This hub joins a robot vacuum's drive shaft to its rubber tyre. Positions run along the axle from the tyre's middle, positive toward the gear case.

1. Tyre: 71 mm across and 18 wide, with a 61.2 mm bore stretched to 62. It has 3 mm wide grooves to radius 31.7: five run in 15 mm from the face at +9, and five, set 36° off, run in 3 mm from the face at −9.
2. Shaft: a hexagon that tapers from 6 mm across flats at a shoulder at +5.4 to 5.8 at its end at −4, with a screw pilot in the end.
3. A fixed bearing boss, 16 mm across, ends at +5.8. The gear case's wall is at +11. Hair must be kept from the bearing.
4. Loads: 16 N on the wheel and 0.9 N m at peak.
5. Each robot has two; supply 100,000 a year.

Hair is the main enemy here, so the hub is a dish with its open side toward the gear case. A ring inside it reaches 3.2 mm over the fixed boss with a gap of about 1.2 mm, and hair has to turn back on itself to get in.

ABS is stiff enough and moulds in one shot. The rim and the web are about 2 mm thick, and six 1.4 mm ribs brace the web. The middle boss has a 6.06 mm hexagon socket that narrows to 5.86 along with the shaft, and a screw through the web pulls it on to the shaft.

Ten keys, 0.9 mm high, drive the tyre. At peak they share 0.9/0.031 = 29 N. Five start from each side and meet at one plane, −6 mm, where the mould parts. They therefore need no slides, yet stop the tyre creeping off either way.

CAD program (FreeCAD, mm):

```python
"""Wheel hub. A dish whose open side covers the bush's boss and keeps hair out of it.

z = 0 is the gear case's wall and +z points into the case; the tyre's middle lies at z = -11."""

import math
import FreeCAD as App
import Part
from FreeCAD import Vector

DRAFT, WALL = 0.6, 2.0
COVE, ROOT = WALL / 2, WALL / 4  # inside radii between walls, and at the roots of ribs and bosses
CLEAR = 3.2
TYRE_W = 18
D_HUB = 62
X_WHEEL = 115
TYRE_KEYS = 5
Z_KEY_STEP = -6
X_MOTOR_FACE = 126
ORIGIN, AXIS = Vector(0, 0, 0), Vector(0, 0, 1)


def rect(x0, x1, y0, y1):
    return [(x0, y0), (x1, y0), (x1, y1), (x0, y1)]


def polar(r, angle):
    return r * math.cos(math.radians(angle)), r * math.sin(math.radians(angle))


def regular(sides, across_flats):
    return [polar(across_flats / 2 / math.cos(math.pi / sides), 360 * (k + 0.5) / sides) for k in range(sides)]


def polygon(points):
    return Part.Face(Part.makePolygon(points + points[:1]))


def slab(points, z0, z1):
    """The convex, counterclockwise outline at z0, carried to z1; its walls lean in by the draft on the way."""
    lean = abs(z1 - z0) * math.tan(math.radians(DRAFT))
    start = [Vector(x, y, z0) for x, y in points]
    end = []
    for k, p in enumerate(start):
        a = (p - start[k - 1]).normalize()
        b = (start[(k + 1) % len(start)] - p).normalize()
        end.append(p + (b - a) * (lean / a.cross(b).Length) + Vector(0, 0, z1 - z0))
    walls = [polygon([start[k - 1], start[k], end[k], end[k - 1]]) for k in range(len(start))]
    return Part.Solid(Part.Shell([polygon(start), polygon(end)] + walls))


def turn(profile):
    """A profile of (r, z) points, revolved about the z axis."""
    return polygon([Vector(x, 0, z) for x, z in profile]).revolve(ORIGIN, AXIS, 360)


Z_HUB_WEB = X_WHEEL - 4 - X_MOTOR_FACE


def tyre_keys(r, half, phase, z_start, z_end):
    key = slab(rect(D_HUB / 2 - 1.5, r, -half, half), z_start, z_end)
    return [key.rotated(ORIGIN, AXIS, 360 * (k + phase) / TYRE_KEYS) for k in range(TYRE_KEYS)]


z_mid, r = X_WHEEL - X_MOTOR_FACE, D_HUB / 2
z0, z1 = z_mid - TYRE_W / 2, z_mid + TYRE_W / 2

# the dish and the rim below it; the seam of each outer wall lies under a key
dish = turn([(CLEAR / 2, Z_HUB_WEB - WALL), (r, Z_HUB_WEB - WALL), (r - 0.16, z1), (r - 1.9, z1), (r - 2.1, Z_HUB_WEB),
             (10.8, Z_HUB_WEB), (10.6, z1), (9.2, z1), (9, Z_HUB_WEB), (5.6, Z_HUB_WEB), (5.45, -5.6), (CLEAR / 2, -5.6)])
rim = turn([(r - 2.1, Z_HUB_WEB - WALL), (r - 2, z0), (r - 0.05, z0), (r, Z_HUB_WEB - WALL)])
hub = dish.rotated(ORIGIN, AXIS, 180).fuse(rim).removeSplitter()

# the inside corners: all circles on the web's upper side, and the rim's on its lower side
circles = [e for e in hub.Edges if isinstance(e.Curve, Part.Circle)]
hub = hub.makeFillet(COVE, [e for e in circles if abs(e.Curve.Center.z - Z_HUB_WEB) < 0.01
                            or abs(e.Curve.Radius - (r - 2.1)) < 0.01])

rib = slab(rect(10, r - 1, -0.7, 0.7), Z_HUB_WEB, z1 - 3)
hub = hub.multiFuse([rib.rotated(ORIGIN, AXIS, a) for a in range(0, 360, 60)]).removeSplitter()


def at_rib_root(edge):
    """Whether the edge runs along the side of a rib, below its top."""
    at = edge.CenterOfMass
    reach = math.hypot(at.x, at.y)
    angle = (math.degrees(math.atan2(at.y, at.x)) + 30) % 60 - 30  # from the nearest rib's middle
    return at.z < z1 - 3.1 and reach > 10 and abs(polar(reach, angle)[1]) < 0.75


hub = hub.makeFillet(ROOT, [e for e in hub.Edges if at_rib_root(e)])
hub = hub.cut(slab(regular(6, 6.06), -5.6, Z_HUB_WEB))

# keys from alternate sides drive the tyre and hold it both ways
for z_end, phase in ((z0, 0), (z1, 0.5)):
    hub = hub.multiFuse(tyre_keys(r + 0.9, 1.5, phase, z_mid + Z_KEY_STEP, z_end)).removeSplitter()

result = hub
Part.show(result)
```
